- Two torsion bars lie end to end across a delivery robot. This part holds up their inner ends, while levers beside it take the torque.
- Datum: the bars' common axis at the robot's middle; x along the bars, z up.
- Bars: 8 mm hexagon, 9.2 over the corners. Each must stop with its end at x ±4.
- Levers: 15 mm thick, lying against the part at x ±12.5 and turning a few degrees when adjusted.
- Chassis plate: underside at z 57, with M6 threads at y ±13.
- Load: each bar presses down with up to 770 N.
- Room: y ±50, and down to z −20.
- Splashed floors; 2,000 a year.

The job is a block with four holes, so I saw it from 25 × 40 mm flat bar, 65 mm long, and drill it in a jig. The bar's 25 mm width is the distance between the levers, so those faces need no milling. Aluminium 6061 stays bare in the wet.

Each bar enters a blind 9.5 mm hole, 8.5 mm deep. Its floor is the end stop, and the 8 mm of metal between the floors keeps the bars apart. A plain drill would leave a cone there and let the bar's chamfered end in about 0.75 mm too far, so an end mill finishes the floor flat at full depth. The holes are round because the levers take the torque; here the bar only rests.

The block reaches 8 mm below the axis and leaves 3.25 mm under each hole. In shear that is 770 / (2 × 3.25 × 8.5) = 14 MPa. Two 6.6 mm holes run the full height for long screws into the plate, with about 5 mm of metal between them and the bars. Chamfers at the mouths guide the bars in.

The part in OpenSCAD (millimetres):

```openscad
// Bar anchor. Holds the inner ends of both bars up; they stop on the floors of its holes, and the levers lie against its faces.

$fn = 96;

CLEAR_6 = 6.6;
LEAD_IN = 0.5;
CHASSIS_Z = 100;
PIVOT_Z = 43;
ARM_X = 118;
ARM_W = 65;
BAR_L = 179;
BAR_HOLE = 9.5;
ANCHOR_W = 25;
ANCHOR_L = 40;
ANCHOR_H = 65;
ANCHOR_SCREW_Y = 13;

BAR_END_X = ARM_X + ARM_W - BAR_L;

drop = CHASSIS_Z - PIVOT_Z;
eps = 0.01;

// The chamfer at the mouth of a bore, which opens upwards at z = 0.
module lead_in(d) {
    translate([0, 0, -LEAD_IN])
        cylinder(h = LEAD_IN + eps, r1 = d / 2, r2 = d / 2 + LEAD_IN + eps);
}

module anchor_screws() {
    for (k = [-1, 1])
        translate([0, k * ANCHOR_SCREW_Y])
            circle(d = CLEAR_6);
}

module bar_hole() {
    translate([0, 0, BAR_END_X])
        cylinder(h = ANCHOR_W / 2, d = BAR_HOLE);
    translate([0, 0, ANCHOR_W / 2])
        lead_in(BAR_HOLE);
}

difference() {
    translate([0, 0, drop - ANCHOR_H])
        linear_extrude(height = ANCHOR_H)
            difference() {
                square([ANCHOR_W, ANCHOR_L], center = true);
                anchor_screws();
            }
    for (k = [-1, 1])
        rotate([0, k * 90, 0])
            bar_hole();
}
```
